- Carries one end-stop buffer of a slewing column, and sets it square to the dog that strikes it.
- Buffer: 100 mm diameter, flat back, M16 stud 30 mm long.
- Post: upright plate, 20 mm thick. The buffer's axis meets its face at the datum point, 22° off the face's normal.
- At that point the post has a 40 mm hole. A second buffer sits on the other face, so a stud may enter the hole by 10 mm at most.
- Load: about 10 kN on average along the buffer's axis (785 J over 75 mm), more at the end of its stroke, a few times in the machine's life.
- Indoors, dusty.
- 240 a year.

A slice of 100 mm round bar does the whole job: one end sawn square for the buffer, the other mitred at 22° for the post. The bar has the buffer's own diameter, so it backs the whole pad. S235 suits the weld to the post.

The length on the axis is 24 mm. The mitre takes 50 x tan 22° = 20 mm off the short side, which leaves about 4 mm there to weld to. The same 24 mm gives the M16 thread one and a half diameters. The 30 mm stud then runs 6 mm past the post's face on its axis. As it leans, its edge goes deepest: 6 x cos 22° + 8 x sin 22° = 8.6 mm into the post's hole, short of the 10 allowed.

The thread runs right through on the axis. The slope turns 10 x sin 22° = 3.7 kN of the mean force into a push along the post's face, which the weld round the rim takes.

The part in CadQuery (millimetres):

```python
"""Buffer shoe. Sets a buffer square to the dog."""

import cadquery as cq

STOP_LEAN = 22
SLEW_BUFFER = (100, 100)
SLEW_BUFFER_STUD = (16, 30)
SHOE_L = 24

# everything above the leaning seat
above_seat = (
    cq.Workplane("XY")
    .box(2 * SLEW_BUFFER[0], 2 * SLEW_BUFFER[0], SLEW_BUFFER[0], centered=(True, True, False))
    .rotate((0, 0, 0), (0, 1, 0), STOP_LEAN)
)

shoe = (
    cq.Workplane("XY")
    .circle(SLEW_BUFFER[0] / 2)
    .extrude(SHOE_L, both=True)
    .intersect(above_seat)
    .faces(">Z")
    .workplane(origin=(0, 0, 0))
    .hole(SLEW_BUFFER_STUD[0])
)

result = shoe
```
